A small camera looks out through the nose of a toy drone. This piece holds it on its axis and gives the opening a dark, finished rim. Quantity: 200,000 a year.

Datum: the lens axis and the front face of the camera's base; distances in mm, forward positive.

- Camera: base 8 x 8 x 2.3, behind the datum. Barrel Ø4.2, 4.4 long. The lens dome is 1.9 across and stands 0.5 proud of the barrel.
- Nose pocket: 10.45 between its side walls at the seat and 10.6 at their top, front stop at +1, seat 3.7 below the axis and open over the middle 8.2. The shell slopes inward under the axis.
- Nose opening: oval, 9.2 wide and 6.7 high at the stop, larger toward the front.
- The camera goes in from behind, and its ribbon leaves rearward.
- The rim must end within 7 mm of the datum.
- Load: handling only.

The camera needs a square seat behind and a round one in front, both on one axis. A single ABS injection moulding, drawn along that axis, gives both without a slide.

The rear plate is 10.4 x 7.4 mm and fits the pocket. A slot 8.2 mm wide takes the base between two side walls of 1.1 mm. It is open above and below, because the base is taller than the plate. The plate's lower front edge has a 0.7 mm chamfer to lie on the nose's slope.

In front, an oval snout about 8 x 6.4 mm at its root passes through the nose opening and rounds off 5.7 mm ahead of the datum. The barrel's bore is 4.3 mm and widens slightly to the rear, so the core pin releases. It ends 0.1 mm beyond the barrel. From there the view opens from 2.2 to 3.2 mm, clear of the lens dome. The piece is cemented into its pocket.

CAD program (FreeCAD, mm):

```python
"""Camera surround. It looks toward -y; the datum, on the lens axis at the front of the camera's base, lies at x = 0, y = -29.7, z = 15.6."""

import FreeCAD as App
import Part
from FreeCAD import Vector

WALL = 1
GAP = 0.1  # on either side of the camera's base, and ahead of its barrel
LENS_Z, CAMERA_Y = 15.6, -29.7  # axis, and front of the module's base
CAMERA_SIZE = 8
BARREL_D = 4.2
BARREL_LENGTH = 4.4
LENS_D = 2.6
SURROUND, SURROUND_FRONT, SURROUND_PLATE = (3.9, 3.1), -35.4, (10.4, 7.4)


def block(x0, x1, y0, y1, z0, z1):
    return Part.makeBox(x1 - x0, y1 - y0, z1 - z0, Vector(x0, y0, z0))


def oval(y, half_width, half_height):
    """An oval across the camera's axis."""
    ellipse = Part.Ellipse(Vector(half_width, y, LENS_Z), Vector(0, y, LENS_Z + half_height), Vector(0, y, LENS_Z))
    return Part.Wire([ellipse.toShape()])


plate, wide, high = CAMERA_Y - WALL, SURROUND_PLATE[0] / 2, SURROUND_PLATE[1] / 2
surround = block(-wide, wide, plate, CAMERA_Y + 1.6, LENS_Z - high, LENS_Z + high)
lower_front = [e for e in surround.Edges if e.CenterOfMass.isEqual(Vector(0, plate, LENS_Z - high), 1e-4)]
surround = surround.makeChamfer(0.7, lower_front)  # lies on the slope of the nose

nose = Part.makeLoft([oval(y, SURROUND[0] * k, SURROUND[1] * k) for y, k in ((plate, 1.04), (-33.8, 1), (-34.6, 0.93), (-35.1, 0.78), (SURROUND_FRONT, 0.55))], True, True)
surround = surround.fuse(nose).removeSplitter()
surround = surround.cut(block(-CAMERA_SIZE / 2 - GAP, CAMERA_SIZE / 2 + GAP, CAMERA_Y, CAMERA_Y + 2, 0, 30))

seat, bore = CAMERA_Y - BARREL_LENGTH - GAP, BARREL_D / 2 + 0.05
mouth = Part.makeCone(LENS_D / 2 + 0.3, LENS_D / 2 - 0.2, seat - SURROUND_FRONT, Vector(0, SURROUND_FRONT, LENS_Z), Vector(0, 1, 0))
barrel = Part.makeCone(bore, bore + 0.08, CAMERA_Y - seat, Vector(0, seat, LENS_Z), Vector(0, 1, 0))
surround = surround.cut(barrel).cut(mouth).removeSplitter()

result = surround
Part.show(result)
```
